At each end of a pallet truck's lift cylinder, a pair of these holds a 25 mm pin on both sides of the cylinder's eye, which is 30 wide and 50 in diameter. The cylinder pushes with 15.5 kN at rated load and 22.5 kN at its relief valve, always toward the cross beam that carries the pair. That beam is 19.05 thick; taking the pin's axis as datum, its near edge lies 35 mm away along the cylinder, and its rear face 8 mm forward. Yearly need: 800.

Half the relief force, 11.3 kN, goes through each piece. In S355 plate of 15.88 mm the pin's hole bears 11,300 / (25 x 15.88) = 28 MPa, so the pin can sit in plain steel without a bush.

The pin's axis is not over the beam but 8 mm behind its rear face, so the push also tries to tip the lug backward. A foot on the beam's edge alone would put that moment into a weld 18 mm long. The outline therefore steps: it stands on the edge and also reaches 30 mm down the beam's rear face, where a second weld takes the moment.

Round the hole the plate has a radius of 26, which leaves 13.5 mm of wall. The whole outline is laser-cut. The hole is reamed in line with its partner's after welding, because welding would pull two finished holes out of line.

The model, in CadQuery:

```python
"""Cylinder lug. It stands on its beam's edge, and reaches down the beam's back."""

import cadquery as cq

T16 = 15.88
T19 = 19.05
RIB_FRONT = 22
BIG_PIN = 25
CYL_X = 40
LUG_R = 26
LUG_REACH = 35
LUG_GRIP = 30
BEAM_X = RIB_FRONT + 26 + T19 / 2  # the beam's middle; its rear face lies a finger's gap, 26, ahead of the ribs of the truck's mast

foot, back = -LUG_REACH - LUG_GRIP, BEAM_X - T19 / 2 - CYL_X
lug = (
    cq.Workplane("XZ")
    .moveTo(back - 12, foot)
    .lineTo(back, foot)
    .lineTo(back, -LUG_REACH)
    .lineTo(LUG_R, -LUG_REACH)
    .lineTo(LUG_R, 0)
    .threePointArc((0, LUG_R), (-LUG_R, 0))
    .lineTo(-LUG_R, -LUG_R)
    .close()
    .moveTo(0, 0)
    .circle(BIG_PIN / 2)
    .extrude(T16 / 2, both=True)
)
lug = lug.edges(cq.selectors.NearestToPointSelector((-LUG_R, 0, -LUG_R))).fillet(LUG_R)
lug = lug.edges(cq.selectors.NearestToPointSelector((back - 12, 0, foot))).fillet(3)

result = lug
```
